- Compound gear in a small toy gearbox: 3:1 from the gear before it and 3:1 to the gear after it.
- Runs free on a fixed 2 mm steel axle. Datum: housing thrust face at 0, distances along the axle in mm.
- Output: 36-tooth gear, profile shift −0.3, on a shaft 12 mm away, teeth from 0.2 to 4.2; its 6.2 hub ends at 4.4.
- Input: 12-tooth pinion, shift +0.3, on the same parallel shaft, teeth from 4.6 to 7.2. An 18.7 mm wheel begins at 7.2 beside it.
- The next gear on the axle starts at 6.9. Keep 0.2 end play on both sides.
- All teeth module 0.5, pressure angle 20°.
- About 183 r/min; 19 N at the output teeth when stalled. Greased.
- 20,000 a year.

The ratios fix 12 teeth for the output pinion and 36 for the input wheel. At 20° a 12-tooth gear needs a shift of about 0.3 to avoid undercut. The wheel takes −0.3, which keeps the 12 mm centres.

Acetal runs well on steel, and injection moulding forms both sets of teeth in one shot. The stalled output mesh carries 19 N, three times the input's 6.4 N. So the pinion is 4.6 mm long and the wheel only 1.6 mm wide. The pinion is longer than its mate so that the wheel clears the output gear's teeth by 0.6 mm and its hub by 0.4 mm.

A 4.4 mm boss stands 0.3 mm off the wheel and takes the thrust, so the web never rubs. The bore is 2.1 mm. The gate sits in a dimple 0.3 mm deep, 4 mm from the axis, where its scar touches nothing. The tooth roots are rounded.

The part in build123d (millimetres):

```python
"""Third gear. Runs free on the axle.

z = 0 is the pinion's free end, 0.2 from the housing thrust face. The gear reaches toward -z: a distance d along the axle lies at z = 0.2 - d.
"""

import math
from build123d import *

DRAFT = 0.7  # degrees, on the thrust boss
MODULE = 0.5
PRESSURE_ANGLE = 20
SHIFT = 0.3
BACKLASH = 0.1
ROOT_R = 0.19
PINION_TEETH = 12
WHEEL_TEETH = 36
AXLE_D = 2
WHEEL_W = 1.6
WHEEL_GAP = 0.6
THRUST = 0.3
FINAL_W = 4
GATE_R, DIMPLE_D, DIMPLE = 4, 1.8, 0.3  # the wheel is gated in a dimple of its web, off the thrust faces


def slope(length, draft=DRAFT):
    return abs(length) * math.tan(math.radians(draft))


def boss(x, y, d, z0, z1, mode=Mode.ADD):
    """A round boss or cored hole, d across at z0, drafted toward z1."""
    cone = Solid.make_cone(d / 2, d / 2 - slope(z1 - z0), abs(z1 - z0), Plane((x, y, z0), z_dir=(0, 0, z1 - z0)))
    add(cone, mode=mode)


def hole(x, y, d, z0, z1, lead=0.3):
    """A straight hole from its mouth at z0, with a lead-in."""
    mouth = Plane((x, y, z0), z_dir=(0, 0, z1 - z0))
    add(Solid.make_cylinder(d / 2, abs(z1 - z0), mouth), mode=Mode.SUBTRACT)
    if lead:
        add(Solid.make_cone(d / 2 + lead, d / 2, lead, mouth), mode=Mode.SUBTRACT)


def polar(r, degrees):
    return Vector(r, 0).rotate(Axis.Z, degrees)


def teeth(count, shift, addendum=1.0):
    """An involute gear's outline, with a tooth on +x."""
    pitch, angle = MODULE * count / 2, math.radians(PRESSURE_ANGLE)
    base, root, tip = pitch * math.cos(angle), pitch + MODULE * (shift - 1.25), pitch + MODULE * (shift + addendum)
    thick = MODULE * (math.pi / 2 + 2 * shift * math.tan(angle)) - BACKLASH / 2

    def flank(r, side, turn):
        roll = math.acos(min(base / r, 1))
        half = thick / (2 * pitch) + math.tan(angle) - angle - math.tan(roll) + roll
        return polar(r, turn + side * math.degrees(half))

    edges, step = [], 360 / count
    for turn in (k * step for k in range(count)):
        for side in (-1, 1):
            edges.append(Edge.make_line(flank(root, side, turn), flank(base, side, turn)))
            edges.append(Edge.make_three_point_arc(*(flank(r, side, turn) for r in (base, (base + tip) / 2, tip))))
        edges.append(Edge.make_line(flank(tip, -1, turn), flank(tip, 1, turn)))
        edges.append(Edge.make_line(flank(root, 1, turn), flank(root, -1, turn + step)))
    outline = Face(Wire(edges))
    return outline.fillet_2d(ROOT_R, [corner for corner in outline.vertices() if Vector(corner).length < root + 0.01])


def wheel(z0, z1):
    extrude(Pos(0, 0, z0) * teeth(WHEEL_TEETH, -SHIFT), z1 - z0, dir=(0, 0, 1))


def pinion(z0, z1):
    extrude(Pos(0, 0, z0) * teeth(PINION_TEETH, SHIFT), z1 - z0, dir=(0, 0, 1))


def dimple(z):
    """Sinks the gate's scar in the wheel's face at z, on the boss's side."""
    add(Solid.make_cone(DIMPLE_D / 2, DIMPLE_D / 2 - DIMPLE / 2, DIMPLE, Plane((GATE_R, 0, z))), mode=Mode.SUBTRACT)


PINION_W = FINAL_W + WHEEL_GAP
THIRD_L = PINION_W + WHEEL_W + THRUST

with BuildPart() as gear:
    pinion(-PINION_W, 0)
    wheel(-PINION_W - WHEEL_W, -PINION_W)
    boss(0, 0, 4.4, -PINION_W - WHEEL_W, -THIRD_L)
    hole(0, 0, AXLE_D + 0.1, 0, -THIRD_L)
    dimple(-PINION_W - WHEEL_W)

result = gear.part
```
